Between the floor and roof of a quadcopter's cage, 36 mm apart, an upright plate has to hold the pilot's camera facing forward. Floor and roof are 1.6 mm thick. Each has two slots 1.8 mm wide with a 7 mm straight part, centred 9 mm either side of the middle. Two columns leave 38.5 mm between them. The camera is a 32 mm square board of 13.5 g with M2 holes on a 28 mm square. Its lens axis is 18.8 mm above the floor, and a 15 mm barrel must pass forward through the plate. Behind the barrel is a 17 mm square lens holder that stands 2.5 mm off the board. Two thousand a year are needed, and the camera should come out with the roof removed.

A 13.5 g camera hardly loads the plate, so the slots decide the material: 1.6 mm glass-epoxy, routed, with 0.1 mm of play on each face. The plate is 38 mm wide, 0.25 short of each column. Two 7 mm tabs on each edge drop into floor and roof, so the plate is trapped when the roof is screwed down and needs no screws of its own.

A round cutter can't leave a sharp inside corner. A 1.6 mm relief therefore sits beside every tab, and the plate's edge can seat flat on floor and roof.

The lens hole is 17 mm, 1 mm clear of the barrel all round. The camera's holes are 2.2 mm on the 28 mm square, and spacers of 3 mm keep the square lens holder 0.5 mm off the plate. Two curved slots above and below the lens and a 3 mm hole at each side complete the cutting.

The part in CadQuery (millimetres):

```python
"""Camera plate."""

import math

import cadquery as cq

SIDES = (-1, 1)
M2_CLEAR = 2.2
PLATE_T, BOARD_T, ARM_T = 1.6, 1.6, 5
FOOT_L = 22
DAMPER_GAP = 6
COLUMN_L = 36
Z_ARM = FOOT_L
Z_DECK = Z_ARM + ARM_T
Z_DECK_TOP = Z_DECK + BOARD_T
Z_FLOOR = Z_DECK_TOP + DAMPER_GAP
Z_CAGE = Z_FLOOR + PLATE_T
CAMERA_PLATE_W = 38
CAMERA_TAB_W = 7
CAMERA_TAB_X = 9
RELIEF_D = 1.6  # corner reliefs at the tabs
LENS_Z, LENS_HOLE_D, CAMERA_PITCH = 55, 17, 28  # 32 mm board camera: M2 on a 28 square
CAMERA_ARC_R, CAMERA_ARC_W, CAMERA_ARC_SPAN, CAMERA_SIDE_HOLE = 11.8, 2.5, 64, (14.5, 3)
CAMERA_HOLES = [(sx * CAMERA_PITCH / 2, sy * CAMERA_PITCH / 2) for sy in SIDES for sx in SIDES]


def tabbed(width, height, tab_xs, tab_w, below, above):
    """An upright plate from y = 0 to height, with relieved tabs on both edges."""
    s = cq.Workplane("XY").moveTo(-width / 2, 0)
    # along the bottom edge to +x, then back along the top edge
    for k, y, tip in ((1, 0, -below), (-1, height, height + above)):
        for x in sorted(tab_xs, reverse=k < 0):
            near, mid, far = (k * d for d in (tab_w / 2, (tab_w + RELIEF_D) / 2, tab_w / 2 + RELIEF_D))
            relief_y = y + k * RELIEF_D / 2
            s = (
                s.lineTo(x - far, y)
                .threePointArc((x - mid, relief_y), (x - near, y))
                .lineTo(x - near, tip)
                .lineTo(x + near, tip)
                .lineTo(x + near, y)
                .threePointArc((x + mid, relief_y), (x + far, y))
            )
        s = s.lineTo(k * width / 2, y).lineTo(k * width / 2, height - y)
    return s.close()


def arc_slot(radius, width, span, depth):
    """A round-ended arc slot about the origin, centred on +y."""
    s, c = math.sin(math.radians(span / 2)), math.cos(math.radians(span / 2))
    inner, outer = radius - width / 2, radius + width / 2
    end_x, end_y = radius * s + width / 2 * c, radius * c - width / 2 * s
    return (
        cq.Workplane("XY")
        .moveTo(-outer * s, outer * c)
        .threePointArc((0, outer), (outer * s, outer * c))
        .threePointArc((end_x, end_y), (inner * s, inner * c))
        .threePointArc((0, inner), (-inner * s, inner * c))
        .threePointArc((-end_x, end_y), (-outer * s, outer * c))
        .close()
        .extrude(depth)
    )


plate = tabbed(
    CAMERA_PLATE_W, COLUMN_L, [k * CAMERA_TAB_X for k in SIDES], CAMERA_TAB_W, PLATE_T, PLATE_T
).extrude(PLATE_T)

lens = (0, LENS_Z - Z_CAGE, 0)
slot = arc_slot(CAMERA_ARC_R, CAMERA_ARC_W, CAMERA_ARC_SPAN, PLATE_T)
plate = plate.cut(slot.translate(lens)).cut(slot.mirror("XZ").translate(lens))

holes = (
    cq.Workplane("XY", origin=lens)
    .circle(LENS_HOLE_D / 2)
    .pushPoints(CAMERA_HOLES)
    .circle(M2_CLEAR / 2)
    .pushPoints([(k * CAMERA_SIDE_HOLE[0], 0) for k in SIDES])
    .circle(CAMERA_SIDE_HOLE[1] / 2)
    .extrude(PLATE_T)
)

result = plate.cut(holes)
```
